A robot's thigh hangs in a fork, between a drive on one side and a plain bearing support on the other. That support is this part, and it comes off so the leg can go in. Origin is the thigh's pitch axis, at the middle of the leg. The fork ends in a vertical face 36 mm to the side, 70 mm wide, from 92 to 104 mm up; a turning housing passes at 105 mm. The ball bearing, 30 x 42 x 7 mm, sits on the thigh's journal from 50 to 57 mm. The drive opposite locates the thigh, so the bearing must be free to slide, against a wave washer 41.6 mm outside, 35 inside and 2 mm high when fitted. The drive's end is at 48 mm with a radius of 58 mm, and covers pass at 66 mm. Loads are 2.8 kN upward and 1.6 kN fore and aft. 200 a year.

Everything has to fit between the drive's end at 48 mm and the covers at 66, so the cheek is a 10 mm blade from 50 to 60 mm, milled from 7075. At the top it bends inward to meet the fork's end face, in an 8 mm thick foot.

That bend is the loaded spot. 2.8 kN acts 13.5 mm beside the middle of the foot, which is 38 N·m on 70 x 8 mm, or about 51 MPa. The blade is 70 mm wide at the top for the fore-and-aft load and narrows to a 28 mm radius round the bearing.

The bearing's seat is 42.02 mm, a sliding fit, and 9 mm deep: 7 for the bearing and 2 for the washer. A 1 mm lip with a 35 mm hole backs the washer, which is enough for a spring but not for a side blow. Three M5 screws hold the foot, and two dowels bring the seat back in line after each removal. Three grooves, 4 mm deep, lighten the outside.

The model, in build123d:

```python
"""Fork cheek. The drive locates the thigh, so the bearing slides in this seat, against a spring washer.

Drawn from the hip roll axis, 155 mm above the thigh's pitch axis. Z is up, and the cheek stands on the -X side.
"""

import math
from dataclasses import dataclass, replace
from build123d import *

HIP_X = 110  # hip centre from the middle
HIP_DROP = 155  # hip roll axis down to the pitch axis
THIGH = 370
SHANK = 370
ANKLE_H = 85  # ankle centre above the floor
SHOULDER_X = 222
SHOULDER_Z = 405
UPPER_ARM = 265
FOREARM = 225
WRIST = 70  # between the two wrist axes
NECK_Z = 555
KNEE_DRIVE_Z = -122  # knee drive below the hip pitch axis
KNEE_CRANK = 48  # radius of the knee rods' pins
KNEE_MID = 67.5  # knee angle at which the cranks stand square to the rods
KNEE_RODS = {"front rod": -1, "rear rod": 1}
ANKLE_CRANK = 50  # also the heel's lever
HEEL_X = 46  # lower balls of the ankle rods from the middle
CRANK_BALL_X = 67.5  # upper balls
ANKLE_DRIVES = {"inner": (-1, -100), "outer": (1, -185)}  # side of the output, height below the knee
X, Y, Z = Vector(1, 0, 0), Vector(0, 1, 0), Vector(0, 0, 1)
SIDES = ("left", "right")
TRUNK_AXES = {
    "waist": ("pelvis", "trunk", (0, 0, 0), Z, (-90, 90), (0, 0)),
    "neck yaw": ("trunk", "neck", (0, 0, NECK_Z), Z, (-60, 60), (0, 0)),
    "neck pitch": ("neck", "head", (0, 0, 0), X, (-30, 30), (0, 0)),
}
LIMB_AXES = {
    "hip roll": ("pelvis", "hip", (HIP_X, 0, 0), -Y, (-20, 35), (-4, 3)),
    "hip yaw": ("hip", "fork", (0, 0, 0), Z, (-40, 40), (0, 5)),
    "hip pitch": ("fork", "thigh", (0, 0, -HIP_DROP), -X, (-30, 100), (27, 36)),
    "knee": ("thigh", "shank", (0, 0, -THIGH), X, (0, 125), (56, 71)),
    "ankle pitch": ("shank", "cross", (0, 0, -SHANK), -X, (-30, 45), (29, 35)),
    "ankle roll": ("cross", "foot", (0, 0, 0), -Y, (-20, 20), (4, -3)),
    "shoulder pitch": ("trunk", "shoulder", (SHOULDER_X, 0, SHOULDER_Z), -X, (-50, 170), (19, 19)),
    "shoulder roll": ("shoulder", "yoke", (0, 0, 0), -Y, (-10, 120), (13, 13)),
    "arm twist": ("yoke", "upper arm", (0, 0, 0), Z, (-100, 100), (-14.4, -14.4)),
    "elbow": ("upper arm", "elbow link", (0, 0, -UPPER_ARM), -X, (0, 125), (72, 72)),
    "forearm twist": ("elbow link", "forearm", (0, 0, 0), Z, (-100, 100), None),
    "wrist pitch": ("forearm", "wrist", (0, 0, -FOREARM), -Y, (-45, 45), None),
    "wrist roll": ("wrist", "hand", (0, 0, -WRIST), -X, (-45, 45), None),
}
WRIST_AXES = ["forearm twist", "wrist pitch", "wrist roll"]  # these follow from the carton
TRUNK_LINKS = ("pelvis", "trunk", "neck", "head")


def turn(axis, angle):
    return Location((0, 0, 0), tuple(axis), angle)


def squared_wrist(elbow):
    """Forearm twist, wrist pitch and wrist roll that lay the paddle flat on the carton."""
    hand = elbow.inverse() * Rot(-90, 0, 0)
    x, y, z = ((hand * Pos(v)).position - hand.position for v in (X, Y, Z))
    return [math.degrees(a) for a in (math.atan2(x.Y, x.X), math.asin(x.Z), -math.atan2(y.Z, z.Z))]


def ankle_linkage(shank, foot, out, height):
    """Frames of one ankle crank and of its rod, which hangs from the crank's ball."""
    heel = (shank.inverse() * foot * Pos(out * HEEL_X, ANKLE_CRANK, 0)).position - Vector(out * CRANK_BALL_X, 0, height)
    reach = (heel.length**2 + ANKLE_CRANK**2 - ankle_rod_span(height) ** 2) / (2 * ANKLE_CRANK * math.hypot(heel.Y, heel.Z))
    crank = Pos(0, 0, height) * turn(X, math.degrees(math.atan2(heel.Z, heel.Y) + math.acos(reach)))
    ball = (crank * Pos(out * CRANK_BALL_X, ANKLE_CRANK, 0)).position
    up = (ball - heel - Vector(out * CRANK_BALL_X, 0, height)).normalized()
    return shank * crank, shank * Plane(ball, Y.cross(up).normalized(), up).location


def ankle_rod_span(height):
    return round(math.hypot(SHANK + height, CRANK_BALL_X - HEEL_X), 1)


def link_frames(side):
    """Angles and frames of one side's links, before the right side is mirrored."""
    frames, angles = {"pelvis": Location()}, {}
    for joint, (on, moves, offset, axis, _, pose) in (TRUNK_AXES | LIMB_AXES).items():
        angles[joint] = pose[side == "right"] if pose else squared_wrist(frames["elbow link"])[WRIST_AXES.index(joint)]
        frames[moves] = frames[on] * Pos(offset) * turn(axis, angles[joint])
    frames["knee crank"] = frames["thigh"] * Pos(0, 0, KNEE_DRIVE_Z) * turn(X, angles["knee"] - KNEE_MID)
    for name, way in KNEE_RODS.items():
        frames[name] = frames["knee crank"] * Pos(0, way * KNEE_CRANK, 0) * turn(X, KNEE_MID - angles["knee"])
    for name, (out, height) in ANKLE_DRIVES.items():
        frames[f"{name} crank"], frames[f"{name} rod"] = ankle_linkage(frames["shank"], frames["foot"], out, height)
    return angles, frames


POSE = {side: link_frames(side) for side in SIDES}
LIFT = Pos(0, 0, ANKLE_H - POSE["left"][1]["foot"].position.Z)


def flip(v, side):
    return Vector(-v.X, v.Y, v.Z) if side == "right" else v


def frame(link, side):
    return LIFT * POSE[side or "left"][1][link]


def point(link, side, p=(0, 0, 0)):
    """A point of a link, as the robot stands."""
    return flip((frame(link, side) * Pos(Vector(p))).position, side)


def body(link, side):
    return link if not side or link in TRUNK_LINKS else f"{side} {link}"


PLANES = {"X": Plane.YZ, "Y": Plane.XZ, "Z": Plane.XY}  # sketches are in (y, z), (x, z) and (x, y)
CUT, KEEP = Mode.SUBTRACT, Mode.INTERSECT
LEAD_IN = 0.5


def polar(r, angle, centre=(0, 0)):
    return centre[0] + r * math.cos(math.radians(angle)), centre[1] + r * math.sin(math.radians(angle))


def circle_of(d, count, start=None):
    """Places on a bolt circle; they straddle the X axis unless start is given."""
    return [polar(d / 2, (180 / count if start is None else start) + k * 360 / count) for k in range(count)]


def disc(d, x=0, y=0):
    return Face(Wire.make_circle(d / 2, Plane((x, y, 0))))


def joined(bends):
    """A face from arcs (start, middle, end) and the straight lines between them."""
    edges = []
    for (a, m, b), (following, _, _) in zip(bends, bends[1:] + bends[:1]):
        if (a - b).length > 1e-6:
            edges.append(Edge.make_three_point_arc(a, m, b))
        if (following - b).length > 1e-6:
            edges.append(Edge.make_line(b, following))
    return Face(Wire(edges))


def outline(*corners, r=0):
    """A polygon of corners (x, y) or (x, y, radius)."""
    points, bends = [Vector(c[0], c[1]) for c in corners], []
    for k, p in enumerate(points):
        radius = corners[k][2] if len(corners[k]) > 2 else r
        back, on = (points[k - 1] - p).normalized(), (points[(k + 1) % len(points)] - p).normalized()
        half = math.radians(back.get_angle(on)) / 2
        reach = radius / math.tan(half)
        bends.append((p + back * reach, p + (back + on).normalized() * (radius / math.sin(half) - radius) if radius else p, p + on * reach))
    return joined(bends)


def belt(*wheels):
    """The outline that runs anticlockwise round circles (x, y, r); a negative r is a hollow."""
    headings, bends = [], []
    for a, b in zip(wheels, wheels[1:] + wheels[:1]):
        span = math.hypot(b[0] - a[0], b[1] - a[1])
        headings.append(math.degrees(math.atan2(b[1] - a[1], b[0] - a[0]) - math.asin((b[2] - a[2]) / span)) - 90)
    for k, (x, y, r) in enumerate(wheels):
        sweep = (headings[k] - headings[k - 1]) % 360 - (360 if r < 0 else 0)
        bends.append(tuple(Vector(*polar(r, headings[k - 1] + sweep * f, (x, y))) for f in (0, 0.5, 1)))
    return joined(bends)


def slot(a, b, width):
    return belt((*a, width / 2), (*b, width / 2))


def pad(axis, start, end, *sketches, mode=Mode.ADD):
    """Extrudes sketches from start to end along "X", "Y", "Z" or a plane's normal."""
    plane, way = PLANES.get(axis, axis) if isinstance(axis, str) else axis, -1 if axis == "Y" else 1
    base = plane.offset(way * start)
    extrude([base * s for s in sketches], amount=abs(end - start), dir=plane.z_dir * math.copysign(1, way * (end - start)), mode=mode)


def pocket(axis, start, end, *sketches):
    pad(axis, start, end, *sketches, mode=CUT)


def bore(axis, mouth, end, d, x=0, y=0):
    """A seat, with a lead-in at its mouth."""
    pocket(axis, mouth, end, disc(d, x, y))
    plane, way = PLANES.get(axis, axis) if isinstance(axis, str) else axis, -1 if axis == "Y" else 1
    start = Plane(plane.from_local_coords((x, y, way * mouth)), z_dir=plane.z_dir * math.copysign(1, way * (end - mouth)))
    add(Solid.make_cone(d / 2 + LEAD_IN, d / 2 - LEAD_IN, 2 * LEAD_IN, start), mode=CUT)


def facing(origin, z_dir, x_dir=None):
    z_dir = Vector(z_dir)
    return Plane(origin, x_dir or (Y if abs(z_dir.X) > 0.9 else X), z_dir)


METRIC = {2: (0.4, 2.4, 3.8, 4.4, 1.5), 2.5: (0.45, 2.9, 4.5, 5.2, 2), 3: (0.5, 3.4, 5.5, 6.2, 2.5), 4: (0.7, 4.5, 7, 7.8, 3), 5: (0.8, 5.5, 8.5, 9.5, 4), 6: (1, 6.6, 10, 11, 5),
          8: (1.25, 9, 13, 14, 6)}
TAPPING_D = 2.9  # screws that cut their own thread in the covers


def stock_length(least):
    return next(n for n in (5, 6, 8, 10, 12, 14, 16, 18, 20, 25, 30, 35, 40, 45, 50) if n >= least - 1e-6)


@dataclass
class Screws:
    """Socket screws whose heads bear on a plane. grip: what they clamp; sunk: depth of their counterbores."""

    m: float
    length: float
    plane: Plane
    spots: list
    grip: float
    sunk: float = 0
    button: bool = False

    def discs(self, d):
        return [disc(d, *spot) for spot in self.spots]

    def moved(self, place):
        return replace(self, plane=Plane(place * self.plane.location))

    def threads(self, depth):
        """The tapped holes that a bought part has for them."""
        ends = [[list((self.plane.location * Pos(*spot, -self.grip - z)).position) for z in (0, depth)] for spot in self.spots]
        return [{"male": False, "d": self.m, "pitch": METRIC[self.m][0], "from": a, "to": b} for a, b in ends]


def clearance(*sets):
    for s in sets:
        _, hole, _, counterbore, _ = METRIC[3 if s.m == TAPPING_D else s.m]
        pocket(s.plane, 0, -s.grip, *s.discs(hole))
        if s.sunk:
            pocket(s.plane, 0, s.sunk, *s.discs(counterbore))


def pairs(*spots):
    return [(s * x, y) for x, y in spots for s in (-1, 1)]


DOWEL_FIT = 0.02  # of the reamers: under for the half that is pressed in, over for the half that a piece slides on


@dataclass
class Dowels:
    """Pins that stand half their length out of a plane."""

    d: int
    plane: Plane
    spots: list

    def discs(self, more):
        return [disc(self.d + more, *spot) for spot in self.spots]

    def moved(self, place):
        return Dowels(self.d, Plane(place * self.plane.location), self.spots)


def dowel_holes(pins, through):
    pocket(pins.plane, 0, through, *pins.discs(DOWEL_FIT))


TIGHT = 0.02  # added to a bearing's outside for a sliding seat, H7
BOARD_T = 1.6
RECESS = 2.5  # in the motor housing, for the reducer's spigot and the rotor bearing's retainer
BEARING_W = 4  # of the thin bearings on and in the rotor shaft
CARRIER_WALL = 2.5  # of a cycloidal reducer, ahead of the rotor shaft
BRAKE_L = 8
RING_T = 1.5  # magnet rings
SENSOR_H, SENSOR_GAP = 0.9, 0.4
CAP_WALL = 1.5
CAP_TOP = 2
JOURNAL_END = 10.3


@dataclass
class Socket:
    mouth: float  # from the footprint's origin
    length: float  # with its leads
    body: float
    width: float
    height: float
    middle: float  # above the board
    plug: float  # stands out of the mouth
    amps: float  # of a contact
    mm2: float
    pins: tuple  # of 48 V, ground, CAN high and CAN low


SOCKETS = {"Micro-Fit 2x3": Socket(12.4, 16.8, 10, 12.7, 8.4, 3.9, 8, 12.5, 1.35, ((1, 4), (2, 5), (3,), (6,))),
           "Micro-Fit 2x2": Socket(12.4, 16.8, 10, 9.7, 8.4, 3.9, 8, 12.5, 1.35, ((1,), (2,), (3,), (4,))),
           "Nano-Fit 2x2": Socket(12.9, 13.2, 8.4, 6, 7, 3.1, 7, 6, 0.55, ((1,), (2,), (3,), (4,)))}


@dataclass
class Unit:
    name: str
    d: float  # outside
    plate: float  # the link's wall that it is screwed to
    spigot: float
    mount: tuple  # bolt circle, thread, count, dowel
    output: float
    flange: tuple  # the same
    pilot: float
    bore: float  # for cables
    tube: float
    gear: float  # length of the reducer behind its seat
    pitch_d: float  # of its teeth
    motor: tuple  # outside, stack, end winding, air gap diameter, rotor bore
    bearing: tuple  # bore, outside, width
    inner: float  # outside of the inner bearing
    brake: float  # N m at the rotor
    plug: str
    cycloidal: bool = False

    def __post_init__(self):
        self.nose = self.plate + 1  # the output face
        self.spline = round(self.gear * (3 / 8 if self.cycloidal else 1 / 3), 1)
        self.wall = -self.gear - RECESS - self.bearing[2]  # behind the rotor bearing
        self.stack = self.wall - 1.5 - self.motor[2]
        self.stack_end = self.stack - self.motor[1]
        self.coil_end = self.stack_end - self.motor[2]
        self.collar = self.stack_end - 3  # back of the rotor's shoulder
        self.brake_top = self.coil_end - 0.5
        self.cup = self.brake_top - (BRAKE_L + 0.5 if self.brake else 0)  # back of the rotor's magnet ring
        self.rings = self.cup - 1.2 - RING_T  # face of both magnet rings
        self.board = self.rings - SENSOR_GAP - SENSOR_H
        self.front = -CARRIER_WALL if self.cycloidal else -self.gear + self.spline  # the rotor shaft's end
        self.steady = self.cup + 1 if self.cycloidal else self.front - BEARING_W  # back of the bearing between rotor shaft and output tube
        self.opening = self.bore + 2  # in the cap, for the cable bush
        self.bush = 13 if self.bore < 10 else 6.5  # it reaches so far past the board's face; further where the plug stands close to the axis
        self.outlet = 2 if self.bore < 10 else 0  # x of a lid's outlet; in the neck two cables share the shaft
        self.room = 6.1 if self.plug.startswith("Nano") else 7.1  # above the board
        self.length = -self.board + BOARD_T + self.room + CAP_TOP
        self.ring = self.d / 2 + 1  # radius of the link round it
        self.output_track, self.output_ring, self.rotor_track = (30.6, 34, 39.1) if self.tube > 15 else (26.1, 29, 32.6)  # diameters, for 32 and for 48 or 40 pole pairs
        self.lead_r = max(self.motor[0] / 2 - 4, self.rotor_track / 2 + 2.5)
        self.hub = self.bearing[0] + 4
        self.board_r = self.d / 2 - CAP_WALL - 0.7
        m = 2.5 if self.d < 70 else 3
        self.lobe = 1.4 * m  # radius round a cap's screw
        gaps = [polar(self.mount[0] / 2, way * (120 if self.mount[2] == 6 else 90)) for way in (-1, 1)]
        self.tie_screws = Screws(m, 16, facing((0, 0, 12 - self.gear), Z), gaps, 12, self.gear - 12)
        grip = self.length + self.board - m - 0.2
        self.cap_screws = Screws(m, stock_length(grip + 1.5 * m), facing((0, 0, self.board - grip), -Z), circle_of(self.d - 10, 2 if self.d < 90 else 4), grip, m + 0.2)
        # The cap of the largest unit may carry a bearing, so it seats on the housing, and the board has screws of its own
        self.seated = self.name == "A"
        self.board_screws = Screws(m, 6, facing((0, 0, self.board - BOARD_T), -Z), pairs(polar(self.d / 2 - 5, 20), polar(self.d / 2 - 5, -20)) * self.seated, BOARD_T)
        self.seat_dowel = Dowels(self.mount[3], Plane.XY, [(self.mount[0] / 2, 0)])
        self.flange_dowel = Dowels(self.flange[3], Plane.XY.offset(self.nose), [(-self.flange[0] / 2, 0)])

    def mount_screws(self):
        circle, m, count, _ = self.mount
        grip = self.plate - m - 0.2 + self.gear
        return Screws(m, stock_length(grip + 1.4 * m), facing((0, 0, grip - self.gear), Z), circle_of(circle, count), grip, m + 0.2)

    def flange_screws(self, thickness=0, sunk=0):
        circle, m, count, _ = self.flange
        return Screws(m, stock_length(thickness - sunk + 1.2 * m), facing((0, 0, self.nose + thickness - sunk), Z), circle_of(circle, count), thickness - sunk, sunk)

    def leads(self, angles):
        return [polar(self.lead_r, a) for a in angles]

    def mouth(self, ref, plug):
        """x of the inner socket J1 or of the outer one J2; both open toward +x."""
        return SOCKETS[plug].length + 1.5 - self.board_r if ref == "J1" else self.board_r - 1.5


UNITS = {u.name: u for u in (
    Unit("A", 116, 10, 90, (104, 5, 8, 5), 82, (62, 6, 8, 5), 40, 16, 20, 23, 84, (100, 15, 5.5, 76, 62), (30, 42, 7), 27, 4, "Micro-Fit 2x3", cycloidal=True),
    Unit("B", 96, 8, 72, (84, 5, 6, 5), 64, (48, 5, 6, 5), 32, 16, 20, 33, 63.5, (70, 18, 5, 51, 40), (30, 37, BEARING_W), 27, 1.5, "Micro-Fit 2x3"),
    Unit("D", 76, 7, 55, (66, 4, 6, 4), 49, (38, 5, 6, 5), 25, 12, 15, 28, 50.8, (60, 10, 4.5, 43, 33), (25, 32, BEARING_W), 21, 0.9, "Micro-Fit 2x2"),
    Unit("E", 66, 6, 48, (58, 3, 6, 3), 42, (32, 4, 6, 4), 20, 10, 12, 25.5, 43.2, (50, 14, 4, 35, 26), (20, 27, BEARING_W), 18, 0.5, "Nano-Fit 2x2"),
    Unit("F", 58, 5, 40, (50, 3, 4, 3), 34, (26, 3, 6, 3), 16, 8, 10, 22.5, 35.6, (40, 14, 3.5, 28, 20), (17, 23, BEARING_W), 15, 0, "Nano-Fit 2x2"))}
UNITS["C"] = replace(UNITS["D"], name="C", gear=25, bearing=(25, 37, 7), cycloidal=True)  # the ankles' unit
UNITS["G"] = replace(UNITS["F"], name="G", brake=0.3)  # the wrists' unit
YAW_SEAT_Z = -42
THIGH_SEAT_X = 37
FORK_HALF = 35


def on_x(m, length, x, spots, grip, sunk=0):
    """Screws along X with their heads outward, at places (y, z)."""
    way = math.copysign(1, x)
    return Screws(m, length, facing((x, 0, 0), way * X, Y), [(y, way * z) for y, z in spots], grip, sunk)


CHEEK_SCREWS = on_x(5, 16, -44, [(y, -57) for y in (-25, 0, 25)], 8, 20)
CHEEK_DOWELS = Dowels(5, facing((-36, 0, -57), -X), pairs((12.5, 0)))
HIP_BEARING, IDLER_BEARING = (50, 65, 7), (30, 42, 7)
HIP_SEAT, FLOATING_SEAT = (round(size[1] + TIGHT, 2) for size in (HIP_BEARING, IDLER_BEARING))  # H7
FORK_TOP = YAW_SEAT_Z - UNITS["B"].nose
IDLER_X = THIGH_SEAT_X - UNITS["A"].length - JOURNAL_END  # outer face of the bearing in the fork's cheek
WAVE_ID = 35
WAVE_HIGH = 2
STRIDE, STEP_H = 130, 70
HELD_OUT = {"shoulder pitch": 36, "shoulder roll": 9, "elbow": -10}
SHOW = []


def stance(side, ahead, lifted=0, sway=0, toes_out=0):
    """Angles that put the ankle so far ahead of the hip, with the sole level."""
    drop = point("thigh", "left").Z - ANKLE_H - lifted - 2
    knee = 2 * math.degrees(math.acos(math.hypot(drop, ahead) / (THIGH + SHANK)))
    hip = math.degrees(math.atan2(ahead, drop)) + knee / 2
    return {(joint, side): a for joint, a in zip(LIMB_AXES, (sway, toes_out, hip, knee, knee - hip, -sway))}


def arms(out):
    """Angles that hold the carton out, from 0 (as it is carried) to 1, and keep the paddles flat on it."""
    pitch, roll, elbow = (POSE["left"][0][joint] + out * more for joint, more in HELD_OUT.items())
    link = lambda twist: Pos(SHOULDER_X, 0, 0) * turn(-X, pitch) * turn(-Y, roll) * turn(Z, twist) * Pos(0, 0, -UPPER_ARM) * turn(-X, elbow)
    twist = min((k / 20 for k in range(-1000, 0)), key=lambda t: abs((link(t) * Pos(0, 0, -FOREARM)).position.X - point("wrist", "left").X - 0.3))
    return {(joint, side): a for side in SIDES for joint, a in zip(list(LIMB_AXES)[6:], (pitch, roll, twist, elbow, *squared_wrist(link(twist))))}


def look(*angles):
    return {(joint, None): a for joint, a in zip(TRUNK_AXES, angles)}


for seconds, angles in ((0.4, stance("left", -STRIDE) | stance("right", STRIDE)),
                        (0.4, stance("left", 0, STEP_H, 3) | stance("right", 0, 0, -3)),
                        (0.4, stance("left", STRIDE) | stance("right", -STRIDE)),
                        (0.4, stance("left", 0, 0, -3) | stance("right", 0, STEP_H, 3, 8)),
                        (0.4, stance("left", 0, toes_out=12) | stance("right", 0, toes_out=12) | look(0, 35, 0)),
                        *((0.25, look(50 * k / 6, 35 - 35 * k / 6, 15 * k / 6) | arms(k / 6)) for k in range(1, 7)),
                        *((0.3, look(95 * k / 6 - 45, 35 * k / 6 - 35, 23 * k / 6 - 8) | arms(k / 6)) for k in range(5, -1, -1)),
                        (1.0, look(0, 0, 0) | {(joint, side): POSE[side][0][joint] for joint in LIMB_AXES for side in SIDES})):
    SHOW.append({"move": {body(joint, side): round(a - POSE[side or "left"][0][joint], 2) for (joint, side), a in angles.items()}, "seconds": seconds})

inner, outer = -50, -60
with BuildPart() as cheek:
    pad("Y", -FORK_HALF, FORK_HALF, outline((-36, FORK_TOP), (-44, FORK_TOP), (-44, -63, 6), (outer, -80, 12), (outer, -200), (inner, -200), (inner, -84, 8), (-36, -69)))
    pad("X", outer, 0, belt((0, -HIP_DROP, 28), (FORK_HALF - 1, -64, 1), (FORK_HALF - 1, -40, 1), (1 - FORK_HALF, -40, 1), (1 - FORK_HALF, -64, 1)), mode=KEEP)
    pocket("X", outer, inner, disc(WAVE_ID, 0, -HIP_DROP))
    bore("X", inner, IDLER_X - WAVE_HIGH, FLOATING_SEAT, 0, -HIP_DROP)
    pocket("X", outer, outer + 4, *(slot((y, -122), (y, -70), 9) for y in (-17, 0, 17)))
    clearance(CHEEK_SCREWS)
    dowel_holes(CHEEK_DOWELS, 20)

result = cheek.part
```
